Job: the closed end of an air cylinder, which is also a mounting face. Take the joint with the barrel as zero, outward positive.
- The barrel has a 25 mm bore with a 1.1 mm lead-in, sealed by an O-ring 23 x 1.2. Its outline, 40 mm square with R7 corners, three switch slots and a port strip, runs on over the cap.
- The retracting piston stops at -2.6 on buffers of radius 7.9 to 10.3 mm. A 12 mm washer, a nut 11.5 mm over its corners and a 6 mm stub stand behind it; the stub reaches +3.9.
- Air from an M5 port in the strip must arrive inside the buffers.
- Four screws on a 26 mm square have heads 12.4 x 7.2 mm, which must lie below the mounting face, and M8 x 1 shanks of 15 mm. An M5 thread through each takes the machine's mounting screw. The barrel is tapped 12 mm deep.
- The machine locates the cap on a 6 mm pin, 4 mm deep.

The cap must hold 15 bar, and at most 14 mm of thickness is available.

A central recess does two jobs. At 14 mm diameter it clears the washer by 1 mm a side and the nut's corners by 1.2 mm, and the port's 2.5 mm drilling opens straight into it, inside the buffers. Its floor is at +6.5, 2.6 mm beyond the stub.

The cap is 12.5 mm thick, so 2 mm of metal separates the recess from the 6 H9 pin hole. At proof the recess floor carries only 1.5 × 154 = 231 N.

6061-T6 is bought as a solid profile with the outline and sliced; the spigot is turned, and pockets, port and holes are milled and drilled. The O-ring groove begins 1.1 mm behind the joint, past the lead-in. Pockets 7.4 mm deep sink the screw heads 0.2 mm below the mounting face. The 5.1 mm ledge under them leaves 9.9 mm of shank for the barrel.

The model, in CadQuery:

```python
"""Rear cap."""

import math
import cadquery as cq

BORE = 25
BODY = 40
CORNER_R = 7
BAND_W = 19
BAND_ROOT_W = 19.8
BAND_H = 1.5
BAND_R = 0.6
DIE_R = 0.4
SLOT_MOUTH = 5.4  # T-slot for type 8 proximity switches
SLOT_W = 6.5
SLOT_LIP = 1.6
SLOT_DEPTH = 4.8
SLOT_MOUTH_R, SLOT_LIP_R = 0.7, 0.25
SLOT_SIDES = (0, 90, 180)
SQUARE = 26  # UNITOP mounting pattern of the 25 mm bore: 4 x M5
EDGE = 0.25
LEAD = 0.3  # chamfer of screw holes, recess and pin hole
BAND_Y = -(BODY / 2 + BAND_H)
CORNERS = [(x * SQUARE / 2, y * SQUARE / 2) for x, y in ((1, 1), (-1, 1), (-1, -1), (1, -1))]
M5 = 5
M5_CORE = 4.2
DRILL_POINT = 118
BORE_LEAD = 1.1
CAP_T = 12.5
POCKET_D = 12.9
POCKET_DEPTH = 7.4  # the heads stay under the mounting face
POCKET_OPEN = 10.6  # from here outward the pocket is open to the corner
TIP_R = 0.5
LEDGE_T = CAP_T - POCKET_DEPTH
SCREW_HOLE = 8.5
SPIGOT_D = BORE - 0.05
O_GROOVE_D, O_GROOVE_W = 23.2, 1.6  # 25% squeeze at nominal sizes
O_GROOVE_Z = BORE_LEAD  # the groove begins behind the barrel's lead-in
SPIGOT_L = O_GROOVE_Z + O_GROOVE_W + 0.7
STOP_D, STOP_L = 21.3, 2.6  # the buffers land on a face that is dished into the spigot
DISH_DEPTH = SPIGOT_L - STOP_L
PORT_FROM_FACE = 8  # M5 ports to ISO 16030
PORT_Z = CAP_T - PORT_FROM_FACE
PORT_TAP = 6
PORT_DRILL = 8
PORT_SINK = 5.4
AIRWAY_D = 2.5
RECESS_D, RECESS_FLOOR = 14, 6.5  # room for the piston nut
CENTRING_D = 6
CENTRING_DEPTH = 4
REAR_AIRWAY = -BAND_Y - RECESS_D / 2 + 1


def point_length(d):
    """Length of a drill's point."""
    return d / 2 / math.tan(math.radians(DRILL_POINT / 2))


def body_block(height):
    """The rounded square with the port band."""
    band = (
        cq.Workplane("XY")
        .polyline([(-BAND_ROOT_W / 2, -BODY / 2), (-BAND_W / 2, BAND_Y), (BAND_W / 2, BAND_Y), (BAND_ROOT_W / 2, -BODY / 2)])
        .close()
        .extrude(height)
    )
    return (
        cq.Workplane("XY")
        .box(BODY, BODY, height, centered=(True, True, False))
        .edges("|Z")
        .fillet(CORNER_R)
        .union(band)
        .edges("|Z and <Y")
        .fillet(BAND_R)
        .edges("|Z")
        .filter(lambda e: abs(abs(e.Center().x) - BAND_ROOT_W / 2) < 1e-6)
        .fillet(DIE_R)
    )


def sensor_slot():
    """A T-slot on the +X side, with rounded lips."""
    face, under_lip = BODY / 2, BODY / 2 - SLOT_LIP
    side = [(face - SLOT_DEPTH, SLOT_W / 2), (under_lip, SLOT_W / 2), (under_lip, SLOT_MOUTH / 2), (face, SLOT_MOUTH / 2), (face, SLOT_W), (face + 1, SLOT_W)]
    return (
        cq.Workplane("XY")
        .polyline([(x, -y) for x, y in side] + side[::-1])
        .close()
        .extrude(CAP_T)
        .edges("|Z and <X")
        .fillet(DIE_R)
        .edges("|Z")
        .filter(lambda e: abs(e.Center().x - face) < 1e-6 and abs(e.Center().y) < SLOT_W / 2)
        .fillet(SLOT_MOUTH_R)
        .edges("|Z")
        .filter(lambda e: abs(e.Center().x - under_lip) < 1e-6)
        .fillet(SLOT_LIP_R)
    )


def cap_head():
    """The cap's outer part: the outline less the four open screw pockets."""
    pockets = cq.Workplane("XY").pushPoints(CORNERS).circle(POCKET_D / 2).extrude(POCKET_DEPTH)
    openings = (
        cq.Workplane("XY")
        .rarray(2 * POCKET_OPEN + BODY, 2 * POCKET_OPEN + BODY, 2, 2)
        .rect(BODY, BODY)
        .extrude(POCKET_DEPTH)
    )
    return (
        body_block(POCKET_DEPTH)
        .cut(pockets)
        .cut(openings)
        .edges("|Z")
        .filter(lambda e: abs(min(abs(e.Center().x), abs(e.Center().y)) - POCKET_OPEN) < 1e-6 and e.Center().y > 0.01 - BODY / 2)
        .fillet(TIP_R)
        .faces(">Z")
        .edges()
        .chamfer(EDGE)
        .translate((0, 0, LEDGE_T))
    )


def spigot():
    """The spigot with its O-ring groove and stop face."""
    root, rim, stop = O_GROOVE_D / 2, SPIGOT_D / 2, STOP_D / 2
    return (
        cq.Workplane("XZ")
        .polyline([
            (0, 0), (rim, 0), (rim, -O_GROOVE_Z), (root, -O_GROOVE_Z), (root, -O_GROOVE_Z - O_GROOVE_W), (rim, -O_GROOVE_Z - O_GROOVE_W),
            (rim, EDGE - SPIGOT_L), (rim - EDGE, -SPIGOT_L), (stop + DISH_DEPTH, -SPIGOT_L), (stop, -STOP_L), (0, -STOP_L),
        ])
        .close()
        .revolve(360, (0, 0, 0), (0, 1, 0))
    )


def port(airway_depth):
    """The M5 port and its airway, drilled from the band along +Y."""
    airway_start = PORT_DRILL + point_length(M5_CORE) - point_length(AIRWAY_D)
    return (
        cq.Workplane("XY", origin=(0, BAND_Y, PORT_Z))
        .polyline([
            (0, 0), (PORT_SINK / 2, 0), (M5 / 2, (PORT_SINK - M5) / 2), (M5 / 2, PORT_TAP),
            (M5_CORE / 2, PORT_TAP), (M5_CORE / 2, PORT_DRILL),
            (AIRWAY_D / 2, airway_start), (AIRWAY_D / 2, airway_depth), (0, airway_depth + point_length(AIRWAY_D)),
        ])
        .close()
        .revolve(360, (0, 0, 0), (0, 1, 0))
    )


cap = body_block(LEDGE_T).union(cap_head())
for angle in SLOT_SIDES:
    cap = cap.cut(sensor_slot().rotate((0, 0, 0), (0, 0, 1), angle))

cap = (
    cap.copyWorkplane(cq.Workplane("XY", origin=(0, 0, LEDGE_T)))
    .pushPoints(CORNERS)
    .cskHole(SCREW_HOLE, SCREW_HOLE + 2 * LEAD, 90)
    .union(spigot())
    .cut(port(REAR_AIRWAY))
)

# recess for the piston nut, from the stop face
cap = cap.copyWorkplane(cq.Workplane(cq.Plane((0, 0, -STOP_L), (1, 0, 0), (0, 0, -1)))).cskHole(
    RECESS_D, RECESS_D + 2 * LEAD, 90, STOP_L + RECESS_FLOOR
)

# pin hole, from the mounting face
cap = cap.copyWorkplane(cq.Workplane("XY", origin=(0, 0, CAP_T))).cskHole(
    CENTRING_D, CENTRING_D + 2 * LEAD, 90, CENTRING_DEPTH
)

result = cap
```
